Two vanes slide in one slot through the rotor of a vacuum pump and sweep gas round an eccentric bore. Springs between them push them outward.

- Bore: ground grey iron, 80 mm, 39 mm long between flat end walls.
- Rotor: steel, 62.9 mm, its axis 8.5 mm from the bore's centre. The slot is 8.2 mm wide and runs through the axis.
- Each vane's tip moves between 31.5 and 48.5 mm from the rotor axis, once a turn. The two vanes must never meet.
- Two springs, 4.6 mm outside and 48 mm long when free, lie side by side along the slot. They work at 38 to 40 mm and would buckle if left unguided.
- Speed 1,500 rpm, day and night; up to 1.5 bar across the vane.
- Mineral oil up to 90 °C, with air and water vapour.
- 8,000 a year, two per pump.

Rubbing against iron all day calls for a light vane. Milled from phenolic laminate sheet it weighs about 14 g, so at 1,500 rpm it presses outward with 0.014 x 157² x 0.031 = 11 N. Steel would press over five times as hard.

- **Height.** At 35 mm, 18 mm stays in the slot when the vane is fully out, and the two vanes keep 8 to 10 mm apart.
- **Tip.** The bore meets the vane up to 14° off square, so the tip is a full round of R4.0.
- **Thickness and length.** 8.05 and 38.85 mm leave 0.15 mm of play in the slot and between the end walls.
- **Spring pockets.** Two, 5 mm wide and 15 mm deep, guide all but 8 to 10 mm of each spring. They end 3 mm inside the slot's mouth, so the section that bends is whole. There 0.15 x 17 x 39 = 100 N, acting 8.5 mm out, gives 2 MPa.

The model, in CadQuery:

```python
"""LV vane."""

import cadquery as cq

LV_L = 39
SLOT_W = 8.2
VANE_PLAY = 0.15
VANE_T, VANE_H, POCKET_D, POCKET_DEPTH = SLOT_W - VANE_PLAY, 35, 5, 15


def spring_places(stage):
    return [(-stage / 4, 0), (stage / 4, 0)]


stage = LV_L

vane = (
    cq.Workplane("YZ")
    .moveTo(-VANE_T / 2, 0)
    .lineTo(VANE_T / 2, 0)
    .lineTo(VANE_T / 2, VANE_H - VANE_T / 2)
    .threePointArc((0, VANE_H), (-VANE_T / 2, VANE_H - VANE_T / 2))
    .close()
    .extrude((stage - VANE_PLAY) / 2, both=True)
)

pockets = (
    cq.Workplane("XY")
    .pushPoints(spring_places(stage))
    .circle(POCKET_D / 2)
    .extrude(POCKET_DEPTH)
)

result = vane.cut(pockets)
```
